Column between the turret and the shoulder of a counterbalanced microscope arm. Datum: shoulder axis z, from the arm's middle plane toward the console; y up, x across.

- Arm: 160 kg, acting at z = 0. Any droop shows at the microscope.
- Turret top at y = −710: M10 threads at x ±41, z 224 and 274; 10 mm dowels at x ±20, z 249.
- Two bearings, 80 × 16, at z 47–63 and 170–186.
- Anchor plate at z 47: four M8 on a 112 mm circle.
- Brake, 160 mm square, on z 206: M8 at ±65.
- Console back on z 190: M5 at x ±45, y −645, −435, −225.
- Rack on z 296: M5 at x ±71, y −509 and −223; x ±97, y −97.
- Handle: two M8 screws along x, at z 215, y −393 and −69, meeting x −119.
- Indoors, wiped down; 150 a year.

Stiffness rules here, since the arm hangs well to one side of the column. I choose an open channel in A356, sand cast: a 12 mm web with two flanges that reach to z 296, and thin with their draft from 14 mm at the web to 10.5 mm at the edge. All walls draw from one parting plane near the web.

Low down, the section's centroid is at z 224 and its second moment is 4.4 × 10⁶ mm⁴, draft included. The arm's moment is 1,570 N × 0.224 m = 352 N·m. That gives 6 MPa at the flange edges and a lean of about 0.04° over 630 mm.

The channel is 160 mm wide at the foot and spreads to 212 mm at the shoulder, which leaves 180 mm between the flanges for the brake. A 140 mm barrel carries the bearings, with their centres 123 mm apart. The foot is 24 mm thick, with a milled seat for the screw heads. Two cast lugs reach out to the handle. Four holes in the web hold the casting on its fixture while foot and barrel are machined.

CAD program (build123d, mm):

```python
"""Column."""

from functools import cache
from math import acos, cos, radians, sin, tan
from build123d import *

SHOULDER_X, SHOULDER_Z, ARM_Y = -70, 1095, 110  # the shoulder axis and the arm's middle plane, from the stand's swivel axis and the floor
TURRET_TOP = 385
COLUMN_HALF, COLUMN_WALL, COLUMN_BACK, COLUMN_FRONT, COLUMN_FOOT = 80, 12, 190, 296, 24
HEAD_HALF, FLANGE_T, COLUMN_SPLAY, FLANGE_END = 106, 14, (-210, -120), (70, 220)  # the column's flanges spread, and run on past the shoulder on both sides of the brake
BARREL_D, BARREL_FACE, BRAKE_SEAT, SHOULDER_SEATS = 140, 47, 206, (47, 170)
SHEET = 2
FLANGE_X = 191.4
HANDLE_Y = -105
HANDLE_Z = (702, 1026)
LEAD_IN = 0.5  # chamfer at the mouth of a bearing seat
SHOULDER_BORE = 79.98
BRAKE_OD = 160
BRAKE_BOLT_AT = 65
PITCH = {3: 0.5, 4: 0.7, 5: 0.8, 6: 1, 8: 1.25, 10: 1.5, 12: 1.75, 16: 2}
CLEAR = {3: 3.4, 4: 4.5, 5: 5.5, 6: 6.6, 8: 9, 10: 11}
X, Y, Z = Vector(1, 0, 0), Vector(0, 1, 0), Vector(0, 0, 1)
HERE, OVER = Location(), Rot(180, 0, 0)
ALONG_X, FACING = Plane.YZ.location, Plane.XZ.location  # sketches in (y, z) and (x, z); FACING's height runs along -y


def at(origin, z=Z, x=None):
    return Plane(origin=origin, x_dir=x, z_dir=z).location


def polar(r, angle):
    return r * cos(radians(angle)), r * sin(radians(angle))


def ring(r, count, start=0):
    return [polar(r, start + 360 * k / count) for k in range(count)]


def grid(x, y):
    return [(a, b) for a in (-x, x) for b in (-y, y)]


def ups(spots, z):
    """Places that look up; a hole or screw goes in against a place's z."""
    return [Pos(x, y, z) for x, y in spots]


def downs(spots, z):
    return [Pos(x, y, z) * OVER for x, y in spots]


def spot(frame, *point):
    return (frame * Pos(*point)).position


def way(frame, direction=Z):
    return spot(frame, *direction) - frame.position


ADD = Mode.ADD
CUT = Mode.SUBTRACT
STANDING = (Align.CENTER, Align.CENTER, Align.MIN)
HOLES, PROFILES = [], []  # the hole table and the turned outlines of what has been built


def outline(*corners):
    """A polygon through (x, y) or (x, y, radius)."""
    points, ends = [Vector(c[0], c[1]) for c in corners], []
    for k, corner in enumerate(corners):
        p, r = points[k], corner[2] if len(corner) > 2 else 0
        back, on = (points[k - 1] - p).normalized(), (points[(k + 1) % len(points)] - p).normalized()
        half = acos(max(-1, min(1, back.dot(on)))) / 2
        ends.append((p + back * r / tan(half), p + (back + on).normalized() * (r / sin(half) - r), p + on * r / tan(half)) if r else (p, None, p))
    with BuildSketch() as sketch:
        with BuildLine():
            for (start, middle, end), (following, _, _) in zip(ends, ends[1:] + ends[:1]):
                if middle is not None:
                    ThreePointArc(start, middle, end)
                if (following - end).length > 1e-6:
                    Line(end, following)
        make_face()
    return sketch.face()


def rect(x0, x1, y0, y1, r=0):
    return outline((x0, y0, r), (x1, y0, r), (x1, y1, r), (x0, y1, r))


def disc(d, x=0, y=0):
    with BuildSketch() as sketch:
        with Locations((x, y)):
            Circle(d / 2)
    return sketch.face()


def slab(face, z0, z1, mode=ADD, on=HERE, taper=0):
    """The sketch extruded from height z0 to z1."""
    face = face if (face.normal_at().Z > 0) == (z1 > z0) else -face
    return extrude(on * Pos(0, 0, z0) * face, amount=abs(z1 - z0), taper=taper, mode=mode)


def post(d, z0, z1, spots=((0, 0),), mode=ADD, on=HERE):
    with Locations(*[on * Pos(x, y, z0) for x, y in spots]):
        Cylinder(d / 2, z1 - z0, align=STANDING, mode=mode)


def block(x0, x1, y0, y1, z0, z1, mode=ADD, on=HERE):
    with Locations(on * Pos(x0, y0, z0)):
        Box(x1 - x0, y1 - y0, z1 - z0, align=Align.MIN, mode=mode)


def chamfered(corners):
    points, out = [Vector(c[0] / 2, c[1]) for c in corners], []
    for k, (p, corner) in enumerate(zip(points, corners)):
        cut = [p + (q - p).normalized() * corner[2] for q in (points[k - 1], points[(k + 1) % len(points)])] if len(corner) > 2 else [p]
        out += [(q.X, q.Y) for q in cut]
    return out


def spun(*corners, mode=ADD, on=HERE):
    """A body of revolution about z through (diameter, z) or (diameter, z, chamfer)."""
    PROFILES.append(chamfered(corners))
    revolve(on * FACING * outline(*PROFILES[-1]), Axis(on.position, way(on)), mode=mode)


def seat(d, z0, z1, on=HERE):
    """A bearing's seat, with its lead-in at z1."""
    spun((0, z0), (d, z0), (d, z1 - LEAD_IN), (d + 2 * LEAD_IN, z1), (0, z1), mode=CUT, on=on)


def holes(places, d, depth, tap=0, thread=0, sink=0, ream=False, flat=False, pitch=0):
    """Drilled holes, with the drill's point; tapped (at the major diameter), countersunk or reamed."""
    r, mouth = d / 2, (tap or d) / 2
    top = [(sink / 2, 0), (mouth, mouth - sink / 2)] if sink else [(mouth, 0)]
    middle = [(mouth, -thread), (r, -thread)] if tap else []
    cutter = Solid.revolve(FACING * outline((0, 0), *top, *middle, (r, -depth), (0, -depth - (0 if flat else 0.6 * r))), 360, Axis.Z)
    add([cutter.moved(p) for p in places], mode=CUT)
    HOLES.extend(dict(place=p, d=d, depth=depth, tap=tap, thread=thread, sink=sink, ream=ream, flat=flat, pitch=pitch) for p in places)


def tapped(places, m, thread, fine=0):
    pitch = fine or PITCH[m]
    holes(places, round(m - pitch + 0.01, 1), thread + 2 * pitch, m, thread, pitch=fine)


def passed(places, m, depth):
    holes(places, CLEAR[m], depth)


def reamed(places, d, depth):
    holes(places, d, depth, ream=True)


BRAKE_BOLTS = grid(BRAKE_BOLT_AT, BRAKE_BOLT_AT)


def brake_outline(beyond=0):
    half = BRAKE_OD / 2 + beyond
    return rect(-half, half, -half, half, half - BRAKE_BOLT_AT)


FOOT_Y = TURRET_TOP - SHOULDER_Z
COLUMN_BOLTS = [at((x, FOOT_Y + COLUMN_FOOT, z), Y, X) for x in (-41, 41) for z in (224, 274)]
COLUMN_DOWELS = [at((x, FOOT_Y, 249), Y, X) for x in (-20, 20)]
ANCHOR_BOLTS = ring(56, 4)
RACK_SCREWS = [(side * (half - 2 - FLANGE_T / 2), z - SHOULDER_Z) for side in (-1, 1) for half, z in ((COLUMN_HALF, 586), (COLUMN_HALF, 872), (HEAD_HALF, 998))]
BACK_SCREWS = [(x, z - SHOULDER_Z) for x in (-45, 45) for z in (450, 660, 870)]
COLUMN_PART, COLUMN_CORE, COLUMN_CLAMPS = COLUMN_BACK + 6, 72, [(x, y) for x in (-20, 20) for y in (-580, -160)]  # the holes hold the casting on the mill
LUG_X, LUG_HALF, HANDLE_GRIP = SHEET - FLANGE_X - SHOULDER_X, 17, (54, 28)  # two lugs reach out to the console's flange and carry the handle; the screws' length in them
HANDLE_LUGS = [at((LUG_X, z - SHOULDER_Z, ARM_Y - HANDLE_Y), X, Z) for z in HANDLE_Z]
HANDLE_SEATS = [lug * Pos(0, 0, grip) for lug, grip in zip(HANDLE_LUGS, HANDLE_GRIP)]


def column_edge(inset, low, high):
    """One side of the column, from the foot upward."""
    return [(COLUMN_HALF - inset, low, 4), (COLUMN_HALF - inset, COLUMN_SPLAY[0], 60), (HEAD_HALF - inset, COLUMN_SPLAY[1], 60), (HEAD_HALF - inset, high, 4)]


@cache
def column_casting():
    """A channel with a foot, a barrel for the shoulder's bearings, a pad for its brake and two lugs for the handle."""
    top, end_z = FLANGE_END
    with BuildPart() as casting:
        edge = column_edge(0, FOOT_Y - 2, BRAKE_OD / 2 + 5)
        web = outline(*edge, *[(-x, y, r) for x, y, r in edge[::-1]])
        slab(web, COLUMN_PART, COLUMN_BACK + COLUMN_WALL, taper=2)
        for side in (-1, 1):
            corners = column_edge(2, FOOT_Y + 12, top) + column_edge(2 + FLANGE_T, FOOT_Y + 12, top)[::-1]
            slab(outline(*[(side * x, y, r) for x, y, r in corners[::side]]), COLUMN_PART, COLUMN_FRONT + 2, taper=1)
        slab(outline((-80, COLUMN_FRONT + 2), (top, end_z), (top + 1, end_z), (top + 1, COLUMN_FRONT + 3), (-80, COLUMN_FRONT + 3)), -HEAD_HALF, HEAD_HALF, CUT, ALONG_X)
        slab(web, COLUMN_PART, COLUMN_BACK, taper=2)
        slab(brake_outline(1), COLUMN_PART, BRAKE_SEAT + 2, taper=2)
        slab(rect(6 - COLUMN_HALF, COLUMN_HALF - 6, FOOT_Y - 1.9, FOOT_Y + COLUMN_FOOT + 3, 3), COLUMN_PART, COLUMN_FRONT - 2, taper=1)
        for seat_place in HANDLE_SEATS:
            x, y, z = seat_place.position
            slab(rect(LUG_X - 2, x + 2, y - LUG_HALF, y + LUG_HALF, 4), COLUMN_PART, z + LUG_HALF, taper=1.5)
        slab(disc(BARREL_D + 6), COLUMN_PART, BARREL_FACE - 2, taper=1.2)
    return casting.part


@cache
def make_column():
    with BuildPart() as column:
        add(column_casting())
        post(COLUMN_CORE, BARREL_FACE - 2, BRAKE_SEAT + 2, mode=CUT)
        post(BARREL_D + 10, BARREL_FACE - 2, BARREL_FACE, mode=CUT)
        slab(brake_outline(2), BRAKE_SEAT, BRAKE_SEAT + 2, CUT)
        block(-HEAD_HALF, HEAD_HALF, FOOT_Y, 0, COLUMN_FRONT, COLUMN_FRONT + 2, CUT)
        for seat_place in HANDLE_SEATS:
            x, y, _ = seat_place.position
            block(LUG_X - 3, LUG_X, y - LUG_HALF, y + LUG_HALF, COLUMN_PART, COLUMN_FRONT, CUT)
            slab(rect(x, x + 20, y - LUG_HALF - 10, y + LUG_HALF + 10, 9.99), BRAKE_SEAT, COLUMN_FRONT, CUT)  # seat of the screw's head
        for lug, grip in zip(HANDLE_LUGS, HANDLE_GRIP):
            passed([lug * OVER], 8, grip + 1)
        block(-COLUMN_HALF, COLUMN_HALF, FOOT_Y - 2, FOOT_Y, COLUMN_BACK, COLUMN_FRONT, CUT)
        slab(rect(-60, 60, FOOT_Y + COLUMN_FOOT, FOOT_Y + COLUMN_FOOT + 22, 10), 212, COLUMN_FRONT, CUT)  # seat of the screws' heads
        seat(SHOULDER_BORE, -SHOULDER_SEATS[0] - 16, -BARREL_FACE, OVER)
        seat(SHOULDER_BORE, SHOULDER_SEATS[1], BRAKE_SEAT)
        reamed([p * OVER for p in COLUMN_DOWELS], 10.03, COLUMN_FOOT + 2)
        tapped(downs(ANCHOR_BOLTS, BARREL_FACE), 8, 18)
        tapped(ups(BRAKE_BOLTS, BRAKE_SEAT), 8, 19)
        tapped(ups(RACK_SCREWS, COLUMN_FRONT), 5, 12)
        tapped(downs(BACK_SCREWS, COLUMN_BACK), 5, 14)
        passed(downs(COLUMN_CLAMPS, COLUMN_BACK), 6, COLUMN_WALL + 1)
        passed(COLUMN_BOLTS, 10, COLUMN_FOOT + 1)
    return column.part


result = make_column()
```
